- Sits between ball and spring in a small hydraulic relief valve.
- Ball: 4 mm, on a 2 mm seat. Datum: the ball's centre when shut.
- Spring: 6.4 mm outside, 1.1 mm wire, so 4.2 mm inside; it presses with 66 N to open at 210 bar.
- Both move in a 6.8 mm bore. Outlets in its wall reach up to 1.3 mm above the datum and must not be covered when the valve is shut.
- The ball has to return to the middle of its seat after each opening.
- Runs in oil. Two a product, 600 a year.

Without a guide the 4 mm ball would slip into the coil's 4.2 mm, so the guide gives each a true seat.

- Ball side: a 90 degree cup, 3 mm across. The ball bears on a 2.8 mm circle, just inside the rim.
- Spring side: a 4 mm pilot, 3 long, inside the coil's 4.2 mm.
- Between them: a 6.5 mm flange, 2.3 thick, that takes the coil's end and steers in the bore with 0.15 mm all round.

With this cup the flange starts 1.3 mm above the ball's centre, level with the edge of the outlets, so they stay open.

The ball's 66 N falls on a thin circle, which calls for steel: 42CrMo4, turned from bar, pilot first and then the cup.

The part in CadQuery (millimetres):

```python
"""Relief guide. z = 0 is the flange's face round the cup, 1.3 mm above the ball's centre; z runs toward the spring."""

import cadquery as cq

GUIDE_T, GUIDE_CUP = 2.3, 3

piece = (
    cq.Workplane("XY")
    .circle(6.5 / 2)
    .extrude(GUIDE_T)
    .edges("%CIRCLE")
    .chamfer(0.2)
    .faces(">Z")
    .workplane()
    .circle(4 / 2)
    .extrude(3)
    .faces(">Z")
    .edges()
    .chamfer(0.3)
)

cup = cq.Workplane(obj=cq.Solid.makeCone(GUIDE_CUP / 2, 0, GUIDE_CUP / 2))

result = piece.cut(cup)
```
